We need the outer tube of a single-use centrifugal filter, 500,000 a year. Take the outside of its tip as datum.

- **Rotor:** holes of 17.2 to 17.5 mm, with a 22 mm long cone at the bottom, about 6 mm across at the tip and 16 mm at its top. The cone bears the spin.
- **Insert:** it hangs from the tube's rim by a flange 17 mm across. Below the flange it is 14.6 mm across, narrowing to 13.5 mm at its foot, 65 mm below the rim. A fillet 0.5 mm wide and 0.9 mm high joins it to the flange's underside. In the spin it presses on the rim with 430 N, and the cap on top of it adds 80 N.
- **Cap:** round thread, 18.8 mm by 2.5 mm pitch, 0.85 mm deep, 2.5 turns. The rim may stand no higher than 119 mm.

5 ml of watery filtrate must fit below the insert's foot and be readable from 2 ml up by halves. The air it displaces has to escape under the flange. Use is at 0 to 40 °C.

The user reads the filtrate through the wall, so I choose clear polypropylene, injection moulded over one long core. The bore is 15 mm at the mouth and narrows by 0.5 degree a side. That is the core's draft, and it keeps 0.19 mm round the insert down to its foot. Only the fillet under the flange comes nearer: it leaves 0.14 mm where the mouth's lead-in ends, 0.5 mm below the rim.

With the rim at 116.7 mm, the insert's foot hangs at 51.7 mm and 5.4 ml fits below it. The outside is 16.9 mm under the neck, which leaves 0.15 mm a side in the tightest hole.

Apart from the lead-in at the mouth, the wall is thinnest there, at 1.0 mm: 510 N over 50 mm² is 10 MPa. The flange bears on about 34 mm² of rim, at 15 MPa. The cone's wall is thicker, 1.5 to 1.7 mm, because it takes the whole load.

Two notches in the rim, 1 mm wide and 0.25 mm deep, let the air out. Round-bottomed lines 0.15 mm deep form the scale: whole millilitres are two dashes, halves are unbroken.

The part in build123d (millimetres):

```python
"""Tube."""

from math import radians, tan
from build123d import *

DRAFT = 0.5  # degrees a side, of the tube's bore and of the insert's outside
TUBE_LENGTH, TUBE_D, TUBE_WALL, BORE_D = 116.7, 16.9, 1.2, 15
CONE_LENGTH, CONE_D, TIP_D, TIP_RADIUS = 22, 15.9, 5.7, 2.2
CONE_WALL, CONE_RISE = 1.5, 2.2  # the cone bears the spin, so it is thicker and ends higher inside
THREAD_D = 18.8
NECK_Z, THREAD_TOP, RIM_D = 109.8, 116.4, 17.1  # the rim is as wide as the thread's root
LEAD_IN, BLEND = 0.5, 0.3  # at mouths and at shoulders
VENT_WIDTH = 1
RIM_VENT = 0.25
TICK_RADIUS, TICK_DEPTH = 0.2, 0.15
TUBE_TICKS = {2: 28.5, 2.5: 32, 3: 35.5, 3.5: 38.9, 4: 42.3, 4.5: 45.7, 5: 49}
TUBE_ARC = 52
TICK_GAP = 10


def drafted(size, z):
    return size + z * tan(radians(DRAFT))


def tube_radius(z):
    return (CONE_D + (TUBE_D - CONE_D) * (z - CONE_LENGTH) / (NECK_Z - CONE_LENGTH)) / 2


def tick(radius, z, start, end):
    """A round-bottomed line engraved round a wall, between two angles from the front."""
    with BuildPart() as line:
        with BuildSketch(Plane.XZ.rotated((0, 0, start - 90))), Locations((radius + TICK_RADIUS - TICK_DEPTH, z)):
            Circle(TICK_RADIUS)
        revolve(axis=Axis.Z, revolution_arc=end - start)
    return line.part


def tube_room():
    """The inside of the tube, where the filtrate collects, and the vents in its rim."""
    knee = CONE_LENGTH + CONE_RISE
    with BuildPart() as room:
        with BuildSketch(Plane.XZ) as outline:
            Polygon((0, CONE_WALL), (TIP_D / 2 - TUBE_WALL, CONE_WALL), (drafted(BORE_D / 2, knee - TUBE_LENGTH + LEAD_IN), knee),
                    (BORE_D / 2, TUBE_LENGTH - LEAD_IN), (BORE_D / 2 + BLEND, TUBE_LENGTH), (0, TUBE_LENGTH), align=None)
            fillet(outline.vertices().group_by(Axis.Y)[0].sort_by(Axis.X)[-1], TIP_RADIUS - TUBE_WALL / 2)
        revolve(axis=Axis.Z)
        with Locations((0, 0, TUBE_LENGTH - RIM_VENT / 2)):
            Box(VENT_WIDTH, THREAD_D, RIM_VENT)
    return room.part


with BuildPart() as tube:
    with BuildSketch(Plane.XZ) as outline:
        Polygon((0, 0), (TIP_D / 2, 0), (CONE_D / 2, CONE_LENGTH), (TUBE_D / 2, NECK_Z), (THREAD_D / 2, NECK_Z + BLEND),
                (THREAD_D / 2, THREAD_TOP), (RIM_D / 2, TUBE_LENGTH), (0, TUBE_LENGTH), align=None)
        fillet(outline.vertices().group_by(Axis.Y)[0].sort_by(Axis.X)[-1], TIP_RADIUS)
    revolve(axis=Axis.Z)
    add(tube_room(), mode=Mode.SUBTRACT)
    # Half millilitres are unbroken lines, whole ones are two dashes
    for ml, z in TUBE_TICKS.items():
        for arc in [(-TUBE_ARC, TUBE_ARC)] if ml % 1 else [(-TUBE_ARC, -TICK_GAP), (TICK_GAP, TUBE_ARC)]:
            add(tick(tube_radius(z), z, *arc), mode=Mode.SUBTRACT)

result = tube.part
```
